Six of these stand side by side on a carton gripper, 1,200 a year, each on its own slider; the sliders close up to 60 mm spacing. The part carries two spring-loaded suction stems that hold one carton of 0.25 kg. Heights are from the gripper's axis. The slider's face offers four M5 threads, 12 mm either side of the centre line at 26 and 60 mm. The stems have M10 × 1 barrels and must sit on the centre line at 167.5 and 207.5 mm. A fixed air block lies 2 mm behind the slider's face between 71 and 109 mm. At the widest spacing, 90 mm, a fixed home sensor must find the foot of the plate at one end of the row: its 12 mm face lies 6 mm ahead of the slider's face, 42 mm up and 14 mm outward from that plate's centre line, and senses metal within 4 mm. In the fastest swing the carton pulls with about 8 N at its centre, 129 mm ahead of the slider's face and 185 mm up.

A flat strip does this job, since slider and stems share one plane and the air block forbids anything bulging backward. Laser cutting suits 1,200 a year; only the stems' threads are then drilled and tapped.

The sheet is 4.76 mm thick, so the M10 × 1 thread has fewer than five turns. That is why I use 7075-T6, whose threads are stronger than those of softer plate.

Above the slider the strip is a cantilever. With 8 N at the carton's centre, 180 mm from the upper screws, a 30 mm width gives 8 × 180 / 113 = 13 MPa and bends about 0.5 mm.

The foot is 40 mm wide for the four screws, which leaves 20 mm between neighbours at the closest spacing. That width also just covers the home sensor's face, and the sheet passes 1.2 mm under it, so neither a narrower foot nor a 6 mm sheet will do. Past the slider it narrows to 30 mm, which saves weight on the moving head. Corners are rounded, and the plate is anodised.

The model, in build123d:

```python
"""Cup plate, lying flat: y is the height from the gripper's axis, and z = 0 is the face that lies on the slider."""

import math
from build123d import *

PITCH = {3: 0.5, 4: 0.7, 5: 0.8, 6: 1, 8: 1.25, 10: 1.5, 12: 1.75, 16: 2}
CLEAR = {3: 3.4, 4: 4.5, 5: 5.5, 6: 6.6, 8: 9, 10: 11, 12: 13.5, 16: 18}
MODULE_Z = (6, 70)
SLIDER_SCREWS = [(y, z) for y in (12, -12) for z in (26, 60)]
CUP_PLATE_T, CUP_PLATE_Z, CUP_PLATE_W = 4.76, (16, 228), (40, 30)
STEMS = (207.5, 167.5)
MANIFOLD_Z = (71, 109)


def level(z, x=0, y=0, up=1):
    """A face at height z that looks up (1) or down (-1)."""
    return Plane((x, y, z), (1, 0, 0), (0, 0, up))


def outline(*points):
    """A face through corners (x, y) or (x, y, radius)."""
    if sum(a[0] * b[1] - a[1] * b[0] for a, b in zip(points, points[1:] + points[:1])) < 0:
        points = points[::-1]
    edges, ends = [], []
    for before, here, after in zip(points[-1:] + points[:-1], points, points[1:] + points[:1]):
        p, r = Vector(*here[:2]), here[2] if len(here) > 2 else 0
        a, b = (Vector(*before[:2]) - p).normalized(), (Vector(*after[:2]) - p).normalized()
        half = math.radians(a.get_angle(b)) / 2
        ends.append((p + a * r / math.tan(half), p + b * r / math.tan(half)) if r else (p, p))
        edges.append([Edge.make_three_point_arc(ends[-1][0], p + (a + b).normalized() * (r / math.sin(half) - r), ends[-1][1])] if r else [])
    return Face(Wire([e for arc, this, ahead in zip(edges, ends, ends[1:] + ends[:1]) for e in (*arc, Edge.make_line(this[1], ahead[0]))]))


def half_section(*profile):
    """The sketch of a turned piece, through corners (r, z) or (r, z, radius)."""
    return Plane.XZ * outline(*profile)


def turned(*profile):
    return Solid.revolve(half_section(*profile), 360, Axis.Z)


def cut(on, spots, *profile):
    tool = turned(*profile)
    add([on.location * Pos(x, y) * tool for x, y in spots], mode=Mode.SUBTRACT)


def point(d, angle=140):
    """Height of a drill's point: 140 degrees in carbide, 118 on the drill press."""
    return d / 2 / math.tan(math.radians(angle / 2))


def drilled(on, spots, d, depth, above=0, tip=140):
    cut(on, spots, (0, above), (d / 2, above), (d / 2, -depth), (0, -depth - point(d, tip)))


def tap_drill(m, pitch=None):
    return round(m - (pitch or PITCH[m]) + 0.01, 1)


def tapped(on, spots, m, depth, pitch=None, drill=None, tip=140):
    """Threads to that depth; the tap drill goes three pitches further, or as deep as given."""
    core, deep = tap_drill(m, pitch), drill or depth + 3 * (pitch or PITCH[m])
    cut(on, spots, (0, 0), (m / 2, 0), (m / 2, -depth), (core / 2, -depth), (core / 2, -deep), (0, -deep - point(core, tip)))


def cup_plate_outline():
    (low, top), (foot, neck) = CUP_PLATE_Z, CUP_PLATE_W
    side = [(foot / 2, low, 3), (foot / 2, MODULE_Z[1], 20), (neck / 2, MANIFOLD_Z[1], 20), (neck / 2, top, 8)]
    return outline(*side, *[(-x, y, r) for x, y, r in side[::-1]])


with BuildPart() as plate:
    extrude(cup_plate_outline(), amount=CUP_PLATE_T)
    drilled(level(CUP_PLATE_T), SLIDER_SCREWS, CLEAR[5], CUP_PLATE_T + 1)
    tapped(level(CUP_PLATE_T), [(0, z) for z in STEMS], 10, CUP_PLATE_T + 2, 1)

result = plate.part
```
